- One of two halves of the joint by which a lamp's shade tilts and rolls. A single knob squeezes the halves together and sets both frictions.
- Datum: the tilt axis, an M4 stud. The stem's axis crosses it at right angles in the plane where the halves meet.
- Stem: 6 mm, entering from the shade's side to 6.5 mm from the datum. Its 16 mm collar faces the joint 21.5 mm from the datum.
- A 2.5 mm pin in the stem, 15 mm from the datum, reaches 5.6 mm from the stem's axis on one side. At rest that side points square to the meeting plane, away from this half. This half must stop it after 150° of roll each way, against 2.5 N m.
- Head plate: inner face 7.3 mm from the meeting plane, 1.5 mm thick, with a nose of 8.5 mm radius. Its straight upper edge leaves the nose's arc at the point 57° above the stem's rest line, seen from the datum, and runs back from there. Upward tilt must end on that edge at 80°.
- 100,000 a year, indoors.

The squeeze has to reach the stem, so the halves may touch only behind the stud. There they meet on a heel. Everywhere else 0.2 mm is taken off this half's face, and the knob closes the gap onto the stem. A tongue on the heel, 2.6 × 4 mm and 1.5 mm high, keys the halves together.

PA6-GF30 is stiff enough to clamp with and moulds all the stops in. A round boss of 8.2 mm radius bears on the plate, and half of a 14 mm barrel runs out to the stem's collar. A 10 mm pocket round the stud, 4.6 mm deep, avoids a solid lump.

The pin runs in a groove 3.1 mm wide and 6 mm in radius, which also keeps the stem in. A rib left in the groove has flanks set so that the pin lands along its full length. The stop's force is about 2,500 / 4.3 = 580 N.

A lug of 3 × 4 mm overlaps the plate's thickness and meets its upper edge at 80°.

CAD program (OpenSCAD, mm):

```openscad
// Near knuckle half.

$fn = 96;

BAR = 10;
UPPER_LINK = 34; // from the head plate's lower arm pivot to its upper one: distance, angle
UPPER_LINK_ANGLE = 76;
PIVOT_HOLE = 4.1;
WASHER = 0.8;
PLATE = 1.5;
EYE = 5.5;
NOSE = [26.5, 17.5]; // tilt stud, from the head plate's lower arm pivot
NOSE_R = 8.5; // radius of the plate's nose
NOSE_CRANK = [7, 1.5, 20];
DRAFT = 1;
BORE_DRAFT = 0.5;
CAP_BACK = 31.5; // from the shade's axis to the flat on its back that seats the stem
REACH = 55.5;
STEM_D = 6;
STEM_COLLAR = [16, 2.5];
STOP_D = 2.5;
STOP_AT = 6.5;
STOP_REACH = 5.6;
ROLL = 150;
KNUCKLE_R = 8.2;
BARREL_D = 14;
KNUCKLE_GAP = 0.4;
KNUCKLE_POCKET = [10, 4.6];
TONGUE = [2.6, 4, 1.5]; // keys the halves together at the heel
TILT_UP = 80; // a lug on each half lands on the head plate's upper edge, this far along it
LUG = [3, 4];
LUG_AT = 7;
LUG_FILLET = 0.6;
FAR = 400;
eps = 0.01;

function polar(length, angle) = length * [cos(angle), sin(angle)];

TO_TOP = polar(UPPER_LINK, UPPER_LINK_ANGLE);
PLATE_Y = BAR / 2 + WASHER;
NOSE_Y = PLATE_Y + NOSE_CRANK[1];
BARREL_L = REACH - CAP_BACK - STEM_COLLAR[1];

// A rectangular block on z = 0 that narrows upwards
module drafted_block(size, height, draft) {
    linear_extrude(height, scale = [for (s = size) 1 - 2 * height * tan(draft) / s])
        square(size, center = true);
}

// Extrudes a profile drawn in Y and Z along X
module along_x(length) {
    rotate([90, 0, 90]) linear_extrude(length) children();
}

module barrel() {
    r = BARREL_D / 2;
    along_x(BARREL_L)
        intersection() {
            circle(r);
            translate([-r, 0]) square([2 * r, r + 1]);
        }
}

// tilt stop
module lug() {
    edge = TO_TOP - NOSE;
    facing = atan2(edge.y, edge.x) - acos((NOSE_R - EYE) / norm(edge));
    corner = LUG / 2 - [LUG_FILLET, LUG_FILLET];
    rotate(facing - TILT_UP)
        translate([NOSE_R + 0.03 + LUG[0] / 2, LUG_AT, PLATE])
            hull()
                for (x = [-1, 1], y = [-1, 1])
                    translate([x * corner.x, y * corner.y, 0])
                        cylinder(h = NOSE_Y, r1 = LUG_FILLET + NOSE_Y * tan(BORE_DRAFT), r2 = LUG_FILLET);
}

// The half on +Z, about the tilt bolt; the barrel points along X.
module knuckle_outside() {
    difference() {
        union() {
            cylinder(h = NOSE_Y, r1 = KNUCKLE_R, r2 = KNUCKLE_R - NOSE_Y * tan(DRAFT));
            barrel();
            lug();
        }
        translate([BARREL_L, 0, 0])
            rotate([0, -DRAFT, 0])
                translate([0, -FAR / 2, -FAR / 2])
                    cube([BAR, FAR, FAR]);
    }
}

// The halves touch only at the heel, so the bolt closes them on the stem
module gap() {
    translate([-KNUCKLE_POCKET[0] / 2, -FAR / 2, -KNUCKLE_GAP / 2])
        cube([FAR, FAR, KNUCKLE_GAP]);
}

module pocket() {
    r = KNUCKLE_POCKET[0] / 2;
    cylinder(h = KNUCKLE_POCKET[1], r1 = r, r2 = r - KNUCKLE_POCKET[1] * tan(BORE_DRAFT));
}

module tongue() {
    translate([-(KNUCKLE_R + KNUCKLE_POCKET[0] / 2) / 2 + 0.1, 0, eps])
        mirror([0, 0, 1])
            drafted_block([TONGUE[0], TONGUE[1]], TONGUE[2] + eps, DRAFT);
}

module pivot() {
    cylinder(h = FAR, d = PIVOT_HOLE, center = true);
}

module stem() {
    along_x(2 * BARREL_L) circle(d = STEM_D);
}

// the near half's rib, on whose flanks the pin lands at full length
module rib() {
    apex = STOP_D / 2 / polar(1, ROLL).y;
    flank = polar(BARREL_D, ROLL - 90);
    polygon([[0, apex], [flank.x, apex + flank.y], [-flank.x, apex + flank.y]]);
}

// groove for the stop pin
module groove() {
    intersection() {
        translate([BARREL_L - STOP_AT, 0, 0])
            drafted_block([STOP_D + 0.6, BARREL_D], BARREL_D / 2, DRAFT);
        along_x(BARREL_L)
            difference() {
                circle(STOP_REACH + 0.4);
                rib();
            }
    }
}

difference() {
    union() {
        knuckle_outside();
        tongue();
    }
    gap();
    pocket();
    pivot();
    stem();
    groove();
}
```
